A hand hole, 120 mm across, in the neck of an underwater dredging tool must be closed against stones, yet open quickly for work on the pump inside. The neck is a tube 380 mm outside and 195 mm long, with cones rising at both ends. Counted from the hole's centre, ribs 12 mm thick stand 45 degrees round on either side, and four M6 threads lie 26 degrees round and 60 mm along. The closure also shows the machine's name to people on deck. Water pressure is equal on both sides. Four a year.

With no pressure to hold, this only has to keep stones out and survive knocks, so 3 mm sheet will do. It is laser-cut from S355 and rolled to an inner radius of 190 mm, so that it lies close to the neck without a gasket.

The space between ribs and cones sets the outline. At 70 degrees round it stops about 27 mm short of each rib, and at 156 mm long it leaves nearly 20 mm to each cone. It still laps the hole by 18 mm along the neck and 56 mm round it. That makes a broad, plain face for the name.

Four 6.6 mm holes match the M6 threads. They are drilled after rolling, so that bending cannot pull them out of place. The plate is painted by itself, since it is screwed on and not welded.

The model, in CadQuery:

```python
"""Name plate. z is the neck's axis, from one end of the plate; the hand hole's centre lies toward +x, at z = 78."""

import cadquery as cq

CLEAR = {4: 4.5, 6: 6.6, 8: 9, 10: 11, 12: 13.5, 16: 17.5, 20: 22, 24: 26}  # ISO 273


def grid(xs, ys):
    return [(x, y) for x in xs for y in ys]


def pm(value):
    return -value, value


WALL = 6
NECK_R = 190
COVER_T, COVER_W, COVER_SWEEP, COVER_SCREWS = 3, 156, 70, grid(pm(26), pm(60))  # degrees round, mm along

plate = (
    cq.Workplane("XZ")
    .moveTo(NECK_R, 0)
    .rect(COVER_T, COVER_W, centered=False)
    .revolve(COVER_SWEEP, (0, 0, 0), (0, 1, 0))
    .rotate((0, 0, 0), (0, 0, 1), -COVER_SWEEP / 2)
)

for turn, along in COVER_SCREWS:
    screw_hole = (
        cq.Workplane("YZ", origin=(NECK_R + COVER_T, 0, COVER_W / 2 + along))
        .circle(CLEAR[6] / 2)
        .extrude(-WALL)
        .rotate((0, 0, 0), (0, 0, 1), turn)
    )
    plate = plate.cut(screw_hole)

result = plate
```
